Two devices in a sample-handling cell, a tube clamp of about 1 kg and a small code reader, must each be held with their axis level, 98 mm above the deck. Both have a flat rear face with M4 threads 16 mm to either side of the axis and a cable leaving at the centre; the deck has M5 threads 30 mm behind that face and 18 mm to either side, with 80 mm clear behind for 32 mm to either side of the axis, before a cable gland begins. Opening a cap twists the clamp by 1 N m about a vertical line, the area is wiped with disinfectant, and 50 supports are needed a year.

Both devices share the same face and height, so one bracket serves both. The right angle comes free with extruded 6063-T6 angle, which only needs sawing, drilling and anodising. A folded or welded bracket would have to be held square.

The leg is 120 mm high, the foot 50 mm, the wall 8 mm and the width 60 mm. The cap's 1 N m twists the leg with about 3 x 1,000 / (60 x 8²) = 0.8 MPa below the device's screws. Over the 90 mm from the foot to the axis it turns by about 3 x 1,000 x 90 / (26,000 x 60 x 8³) = 0.0003 rad, or 0.02°, so it stays stiff under the clamp. On the foot screws, 36 mm apart, the same torque is only 28 N.

An 18 mm hole on the axis lets the cable out straight behind the device, between the two 4.5 mm screw holes. The foot points away from the device, which leaves the work side free and the M5 heads open to a key from above.

The part in CadQuery (millimetres):

```python
"""Stand."""

import cadquery as cq

STAND, STAND_AXIS, STAND_FOOT = (50, 120, 8, 60), 98, (30, 18)  # angle: foot, leg, wall, width
TOOL_SCREW_Y = 16
CLEAR = {2.5: 2.9, 3: 3.4, 4: 4.5, 5: 5.5, 6: 6.6, 8: 9, 10: 11}

foot, leg, wall, width = STAND

foot_holes = (
    cq.Workplane("XY")
    .pushPoints([(STAND_FOOT[0], s * STAND_FOOT[1]) for s in (-1, 1)])
    .circle(CLEAR[5] / 2)
    .extrude(wall)
)
leg_holes = (
    cq.Workplane("YZ")
    .pushPoints([(-TOOL_SCREW_Y, STAND_AXIS), (TOOL_SCREW_Y, STAND_AXIS)])
    .circle(CLEAR[4] / 2)
    .extrude(wall)
)
bore = cq.Workplane("YZ").center(0, STAND_AXIS).circle(18 / 2).extrude(wall)

result = (
    cq.Workplane("XZ")
    .polyline([(0, 0), (foot, 0), (foot, wall), (wall, wall), (wall, leg), (0, leg)])
    .close()
    .extrude(width / 2, both=True)
    .cut(foot_holes)
    .cut(leg_holes)
    .cut(bore)
)
```
